Two antennas ride at the tail of a quadcopter, and this piece carries both. Datum in mm: craft's centre line, y aft of its middle, z above the deck.

- It is held by two round posts, 5.5 across, at (±10, 104), between plates 25 apart.
- Video antenna: a bulkhead jack with 6.35 thread and a hexagon 8 across flats. The wall's outer face is at (0, 118, 19), facing aft and 36 degrees up. The hexagon must not turn while the antenna is screwed on. The antenna weighs 15 g and brings about 15 N·mm at rest, several times that in a landing.
- Control antenna: a rod 3.5 across and 46 long, lying crosswise at (0, 141, 8), with a foot 2.6 across pointing forward. It must come out by hand, and must not roll: its thin ends run on to (±74, 126, 5), under the propellers.
- Crashes bend the tail; nothing should snap.
- Outdoors; 10,000 a year.

A tail that bends and returns calls for an elastomer, so I mould it in TPU. Its stretch also does the fastening.

Two sleeves, bored 5.4 mm, stretch over the 5.5 mm posts. They are 25.1 mm high, so the plates squeeze their ends and stop them sliding.

A bridge between the sleeves, 15 mm wide at its foot, ends in a 2.5 mm wall at the jack's angle. Behind the wall a slot narrows to 8.3 mm at the jack's height and keeps the 8 mm hexagon from turning.

Two round struts, tapering from 5.6 to 5 mm, reach aft to a 6 mm cross bar. Its groove is open below. Lips 10 mm long at each end narrow the mouth to 2.9 mm, so the 3.5 mm rod snaps in and pulls out again. A slot facing forward takes the rod's foot. Its closed top keeps the antenna's ends from swinging up into the propellers. Open below at its full 2.9 mm, it would let the 2.6 mm foot drop and the rod roll the other way, so lips under the foot narrow it to 2 mm, and the foot snaps in as the rod does. The bar's wall is less than 1 mm thick there, too little for lips that hold, so a round boss 5.5 mm across carries the slot on to 5 mm ahead of the rod's axis and makes them 3 mm long.

The mould parts at the height of the struts' axes, where the round sections are widest.

CAD program (OpenSCAD, mm):

```openscad
// Tail mount. Grips the rear standoffs; carries the SMA jack, and the dipole on two round struts. Parted at the struts' axes.
// z = 0 is the ground; the deck's top, from which the brief counts, is at Z_BAY = 10.21.

$fn = 96;
eps = 0.01;

SIDES = [1, -1];
ARM_T = 4.76;  // blanked from the stock strip nearest to 5 and 2
PLATE_T = 1.9;
DRAFT = 1;  // of the mouldings
SHUT_OFF = 3;  // where the mould's halves slide shut on each other
STANDOFF_D = 5.5;
STANDOFF_L = 25;
Z_CLAMP = 1.65;  // the craft stands on the button heads under its clamp plate
Z_ARM = Z_CLAMP + PLATE_T;
Z_DECK = Z_ARM + ARM_T;
Z_BAY = Z_DECK + PLATE_T;
Z_TOP = Z_BAY + STANDOFF_L;
Z_PAD = Z_TOP + PLATE_T;
LEAD_IN = 0.3;
TAIL_POST = [10, 104];
SLEEVE_D = 8.8;
SEAT_PLAY = 0.3;
BRIDGE_W = 15;
BRIDGE_R = 2;
BRIDGE_FOOT = [103, 109];
SLEEVE_GRIP = 0.1;  // the sleeves stretch over the standoffs
SLEEVE_CRUSH = 0.05;  // each plate squeezes an end
SMA_Y = 118;  // SMA, 1/4-36
SMA_Z = Z_BAY + 19;
SMA_RISE = 36;
SMA_D = 6.35;
SMA_AF = 8;
SMA_WALL = 2.5;
SEAT_HALF = 6.5;
BAR_Y = 141;
BAR_Z = Z_BAY + 8;
BAR_L = 46;
BAR_D = 6;
BAR_END_R = 1;
STRUT_ROOT = [11, 5.6];  // x and diameter
STRUT_END = [19, 5];
DIPOLE_HUB = 3.5;
DIPOLE_STUB = [2.6, 6];  // the foot of the T keys it, so that its tips can't swing up into the propellers
CLIP_BORE = DIPOLE_HUB + 0.2;
CLIP_MOUTH = DIPOLE_HUB - 0.6;
CLIP_LIP = 10;
STUB_BORE = DIPOLE_STUB[0] + SEAT_PLAY;
STUB_MOUTH = DIPOLE_STUB[0] - 0.6;  // the lips under the foot keep it from dropping
STUB_BOSS = [5.5, 5];  // lengthens those lips: diameter, and reach from the bar's axis

// Side view (y, z) of a point on the jack's seat: down along the seat, and out of it.
function on_seat(down, out) = [
    SMA_Y + down * sin(SMA_RISE) + out * cos(SMA_RISE),
    SMA_Z - down * cos(SMA_RISE) + out * sin(SMA_RISE)
];

SEAT_TOP = on_seat(-SEAT_HALF, 0);
SEAT_FOOT = on_seat(SEAT_HALF, 0);
BRIDGE = [
    SEAT_FOOT,
    SEAT_TOP,
    [TAIL_POST[1] + 1, SEAT_TOP[1]],
    [BRIDGE_FOOT[0], BAR_Z],
    [BRIDGE_FOOT[1], BAR_Z]
];

// Half the width, at height z, of a block that is so wide at the parting and has flanks that lean in.
function half_width(width, z) = width / 2 - (z - BAR_Z) * tan(SHUT_OFF);

// Extrudes a side view (y, z) across the middle.
module across(length) {
    rotate([90, 0, 90])
        linear_extrude(length, center = true)
            children();
}

// Its upper edges are rounded.
module bridge_block() {
    reach = 2 * STANDOFF_L;
    corner = SEAT_TOP - BRIDGE_R * [(1 - sin(SMA_RISE)) / cos(SMA_RISE), 1];
    intersection() {
        across(2 * BRIDGE_W) polygon(BRIDGE);
        hull()
            for (p = [
                    corner,
                    corner - [reach, 0],
                    corner + reach * [sin(SMA_RISE), -cos(SMA_RISE)]
                ], side = SIDES)
                translate([side * (half_width(BRIDGE_W, p[1]) - BRIDGE_R / cos(SHUT_OFF)), p[0], p[1]])
                    sphere(BRIDGE_R);
    }
}

// Holds the jack's hexagon while the antenna is screwed on.
module sma_slot() {
    slot_w = SMA_AF + SEAT_PLAY + 2 * (SMA_Z - BAR_Z) * tan(SHUT_OFF);
    low = BAR_Z - eps;
    high = BAR_Z + STANDOFF_L;
    intersection() {
        across(2 * slot_w)
            polygon([on_seat(STANDOFF_L, -SMA_WALL), on_seat(-STANDOFF_L, -SMA_WALL), [0, BAR_Z]]);
        translate([0, BAR_Y, 0])
            rotate([90, 0, 0])
                linear_extrude(BAR_Y)
                    polygon([
                        [half_width(slot_w, low), low],
                        [half_width(slot_w, high), high],
                        [-half_width(slot_w, high), high],
                        [-half_width(slot_w, low), low]
                    ]);
    }
}

module sma_hole() {
    translate([0, SMA_Y, SMA_Z])
        rotate([SMA_RISE - 90, 0, 0])
            translate([0, 0, -SMA_WALL - eps])
                cylinder(h = SMA_WALL + 2 * eps, d = SMA_D + SEAT_PLAY);
}

module groove_profile(bore, mouth) {
    flare = bore / 2 + LEAD_IN;
    circle(d = bore);
    polygon([
        [mouth / 2, 0],
        [-mouth / 2, 0],
        [-mouth / 2, -bore / 2],
        [-flare, -BAR_D / 2],
        [-flare, -BAR_D / 2 - eps],
        [flare, -BAR_D / 2 - eps],
        [flare, -BAR_D / 2],
        [mouth / 2, -bore / 2]
    ]);
}

// The dipole snaps in from below, past a lip at each end, and its foot passes forward, above lips of its own.
module dipole_groove() {
    translate([0, BAR_Y, BAR_Z]) {
        across(BAR_L + 2 * eps) groove_profile(CLIP_BORE, CLIP_MOUTH);
        across(BAR_L - 2 * CLIP_LIP) groove_profile(CLIP_BORE, CLIP_BORE);
        rotate([90, 0, 0])
            linear_extrude(STUB_BOSS[1] + LEAD_IN)
                groove_profile(STUB_BORE, STUB_MOUTH);
    }
}

SLEEVE_FOOT = Z_BAY - SLEEVE_CRUSH;
SLEEVE_TOP = Z_TOP + SLEEVE_CRUSH;

// Widest at the parting.
module sleeve() {
    foot_r = SLEEVE_D / 2 - (BAR_Z - SLEEVE_FOOT) * tan(DRAFT);
    top_r = SLEEVE_D / 2 - (SLEEVE_TOP - BAR_Z) * tan(DRAFT);
    rotate_extrude()
        polygon([
            [0, SLEEVE_FOOT],
            [foot_r - LEAD_IN, SLEEVE_FOOT],
            [foot_r + LEAD_IN * tan(DRAFT), SLEEVE_FOOT + LEAD_IN],
            [SLEEVE_D / 2, BAR_Z],
            [top_r, SLEEVE_TOP],
            [0, SLEEVE_TOP]
        ]);
}

module standoff_bore() {
    r = (STANDOFF_D - SLEEVE_GRIP) / 2;
    rotate_extrude()
        polygon([
            [0, SLEEVE_FOOT - eps],
            [r + LEAD_IN + eps, SLEEVE_FOOT - eps],
            [r, SLEEVE_FOOT + LEAD_IN],
            [r, Z_PAD],
            [0, Z_PAD]
        ]);
}

module strut(side) {
    run = [side * (STRUT_END[0] - STRUT_ROOT[0]), BAR_Y - TAIL_POST[1]];
    translate([side * STRUT_ROOT[0], TAIL_POST[1], BAR_Z])
        rotate([0, 90, atan2(run[1], run[0])])
            cylinder(h = norm(run), d1 = STRUT_ROOT[1], d2 = STRUT_END[1]);
}

module bar() {
    translate([0, BAR_Y, BAR_Z]) {
        rotate([0, 90, 0])
            rotate_extrude()
                intersection() {
                    offset(r = BAR_END_R)
                        square([BAR_D - 2 * BAR_END_R, BAR_L - 2 * BAR_END_R], center = true);
                    translate([0, -BAR_L / 2])
                        square([BAR_D, BAR_L]);
                }
        rotate([90, 0, 0])
            cylinder(h = STUB_BOSS[1], d = STUB_BOSS[0]);
    }
}

difference() {
    union() {
        difference() {
            bridge_block();
            sma_slot();
            sma_hole();
        }
        for (side = SIDES) {
            translate([side * TAIL_POST[0], TAIL_POST[1], 0]) sleeve();
            strut(side);
        }
        bar();
    }
    dipole_groove();
    for (side = SIDES)
        translate([side * TAIL_POST[0], TAIL_POST[1], 0]) standoff_bore();
}
```
